This part holds a 20 mm steel tube up against the flat underside of a bracket in a subsea cage. With that underside as datum and radii from the station's axis, the tube runs across at a radius of 415 and touches the bracket. It must stay in bare contact there, for corrosion protection, and must not rattle, because hydrophones stand on it. A rubber pad, 3 thick and 22 wide, goes under the tube. Two M6 screws come down through the bracket at a radius of 396, 9 either side of centre, and reach 10 below it. An upright pipe's face at a radius of 429.8 limits the room outward. The load is 35 N, and 120 are needed a year.

The jaw is milled from a 316 block, 43 x 34 x 28, with one straight groove across it.

The groove is 22.3 deep: tube 20 plus pad 3, less 0.7. When the jaw seats on the bracket, the pad is therefore squeezed by 0.7 and presses the tube up, however hard the screws are turned. A width of 22.5 takes the pad and clears the slightly curved tube.

The pipe leaves no room for screws outside the tube, so both go into the inner wall, 17.75 thick, tapped 14 deep. The block runs 10 inward of them, and that heel bears on the bracket when the pad pushes the other side down. The outer wall is only 2.75 thick and ends 0.8 short of the pipe. It just gives the jaw a second seat.

CAD program (FreeCAD, mm):

```python
"""Clamp jaw. Seats on the bracket; its pad presses the steel tube up against it, in the bare contact that the tube's corrosion protection needs."""

import FreeCAD as App
import Part
from FreeCAD import Vector

TUBE_D = 20
RING_R = 415
CLAMP_SCREW_X, CLAMP_SCREW_Y = 396, 9
JAW_X0, JAW_X1, JAW_W, JAW_H, JAW_GROOVE = 386, 429, 34, 28, 22.5
PAD_T = 3
PAD_SQUEEZE = 0.7
JAW_DEPTH = TUBE_D + PAD_T - PAD_SQUEEZE
PITCH = {3: 0.5, 4: 0.7, 5: 0.8, 6: 1, 8: 1.25, 10: 1.5, 16: 2}
JAW_TAP = (14, 18)
CLAMP_SCREWS = [(CLAMP_SCREW_X, -CLAMP_SCREW_Y), (CLAMP_SCREW_X, CLAMP_SCREW_Y)]


def bore(shape, places, d, depth):
    """Flat-ended holes into the faces at these places."""
    for x, y in places:
        shape = shape.cut(Part.makeCylinder(d / 2, depth, Vector(x, y, -depth)))
    return shape


def tap(shape, places, d, depths, pitch=None):
    """Blind tapped holes: the thread, and the tap drill beyond it."""
    shape = bore(shape, places, d - (pitch or PITCH[d]), depths[1])
    return bore(shape, places, d, depths[0])


jaw = Part.makeBox(JAW_X1 - JAW_X0, JAW_W, JAW_H, Vector(JAW_X0, -JAW_W / 2, -JAW_H))
groove = Part.makeBox(JAW_GROOVE, JAW_W, JAW_DEPTH, Vector(RING_R - JAW_GROOVE / 2, -JAW_W / 2, -JAW_DEPTH))
jaw = jaw.cut(groove)
jaw = tap(jaw, CLAMP_SCREWS, 6, JAW_TAP)

result = jaw.removeSplitter()
Part.show(result)
```
